This tube is a cold cathode gauge's earthed cathode. Heights from the port face; 500 a year.

- Flange: socket 30 mm wide from 5 to 13, bore 27 below; joined permanently.
- Inside: a 24.9 mm steel disc from 25 to 31, removable downwards, on a 25 x 1.2 circlip. The discharge space ends at 48. A 5.6 mm star at 48.5 needs a wall under 1 mm from its points.
- Top: a seal, bore 9, cord 1.6, is squeezed to 1.1 under a 12.9 mm ceramic at 54.1. A centring ring, 8.9 x 1.9, starts at 52. A cap stops at 63; four M4 screws on a 19.5 circle go 5.3 deep.
- Outside: the magnet's bore is 30, then 29 above its step at 28. A 2.5 mm clip, inner radius 14.1, presses up at 25.8.

The magnetic field must pass the wall. Vacuum, 250 °C bakes, 9 bar.

The wall must let the field through, weld and bake, so the tube is 304L, turned from bar and electropolished with the seal's seat masked.

The cell is 24 mm wide. Below it the bore opens to 25 mm, which makes the disc's stop, and to 27 mm at the mouth, so that the disc passes the weld. At the top a 7 mm throat brings the wall to 0.7 mm from the star's points.

The seal's seat, 13 mm wide and 10 mm deep, is turned in one set-up with the magnet's seats. The four tapped holes are blind: 4.5 mm of solid metal remains between them and the cell.

Outside, 29.9 mm steps to 28.9 mm for the magnet. The clip's groove is 28.2 mm across and 3.2 mm wide. It lies over the circlip's groove, which leaves a 1.0 mm wall. At 9 bar it carries only 0.9 x 13.1 / 1.0 = 12 MPa.

CAD program (CadQuery, mm):

```python
"""Chamber. The step in the magnet's bore sits on the shoulder; the seal's seat lies in the closed end."""

import cadquery as cq

PLAY = 0.1  # sliding fits, off the shaft
EDGE = 0.3  # edge break
M4 = 4
M4_CORE = 3.3
WELD_Z = 5  # floor of the chamber's socket
MOUTH_D, MOUTH_TOP, MOUTH_TAPER = 27, 17, 3  # wider at the weld, so that the pole insert (the steel disc) passes the bead
NECK_D, END_D, CHAMBER_TOP, END_CHAMFER = 30, 29, 63, 0.8
BORE_D, CELL_D, CELL_Z, CELL_TOP, THROAT_D = 25, 24, 31, 48, 7
CIRCLIP_GROOVE_D = 26.2
CIRCLIP_GROOVE_W = 1.3
LOCK_GROOVE_D, LOCK_GROOVE_W, SHOULDER_Z = 28.2, 3.2, 28
SEAT_D, SEAT_Z, NEST_DEPTH = 13, 53, 1
SEAL_SCREWS = 4
SEAL_SCREW_CIRCLE = 19.5
SEAL_TAP_DEPTH, SEAL_DRILL_DEPTH = 8.5, 10.5
INSERT_T = 6
INSERT_Z = CELL_Z - INSERT_T
SEAL_D = 9
UNIT_Z = 25
CHANNEL_DEPTH = 0.8
LOCK_FLANK_Z = UNIT_Z + CHANNEL_DEPTH

neck, end = NECK_D - PLAY, END_D - PLAY
lock_z, circlip_z = LOCK_FLANK_Z - LOCK_GROOVE_W, INSERT_Z - CIRCLIP_GROOVE_W

# The turned profile, as (diameter, z)
profile = [
    (MOUTH_D, WELD_Z),
    (neck - 2 * EDGE, WELD_Z), (neck, WELD_Z + EDGE),
    (neck, lock_z - EDGE), (neck - 2 * EDGE, lock_z),
    (LOCK_GROOVE_D, lock_z), (LOCK_GROOVE_D, LOCK_FLANK_Z),
    (neck - 2 * EDGE, LOCK_FLANK_Z), (neck, LOCK_FLANK_Z + EDGE),
    (neck, SHOULDER_Z - EDGE / 3), (neck - 2 * EDGE / 3, SHOULDER_Z),
    (end, SHOULDER_Z),
    (end, CHAMBER_TOP - END_CHAMFER), (end - 2 * END_CHAMFER, CHAMBER_TOP),
    (SEAT_D + 2 * EDGE, CHAMBER_TOP), (SEAT_D, CHAMBER_TOP - EDGE),
    (SEAT_D, SEAT_Z), (SEAL_D, SEAT_Z), (SEAL_D, SEAT_Z - NEST_DEPTH),
    (THROAT_D, SEAT_Z - NEST_DEPTH), (THROAT_D, CELL_TOP), (CELL_D, CELL_TOP), (CELL_D, CELL_Z), (BORE_D, CELL_Z),
    (BORE_D, INSERT_Z), (CIRCLIP_GROOVE_D, INSERT_Z), (CIRCLIP_GROOVE_D, circlip_z), (BORE_D, circlip_z),
    (BORE_D, MOUTH_TOP + MOUTH_TAPER), (MOUTH_D, MOUTH_TOP),
]
chamber = (
    cq.Workplane("XZ")
    .polyline([(d / 2, z) for d, z in profile])
    .close()
    .revolve(360, (0, 0, 0), (0, 1, 0))
)

# blind, on the air side
for diameter, depth in ((M4_CORE, SEAL_DRILL_DEPTH), (M4, SEAL_TAP_DEPTH)):
    chamber = (
        chamber.faces(">Z")
        .workplane(origin=(0, 0, CHAMBER_TOP))
        .polarArray(SEAL_SCREW_CIRCLE / 2, 45, 360, SEAL_SCREWS)
        .hole(diameter, depth)
    )

result = chamber
```
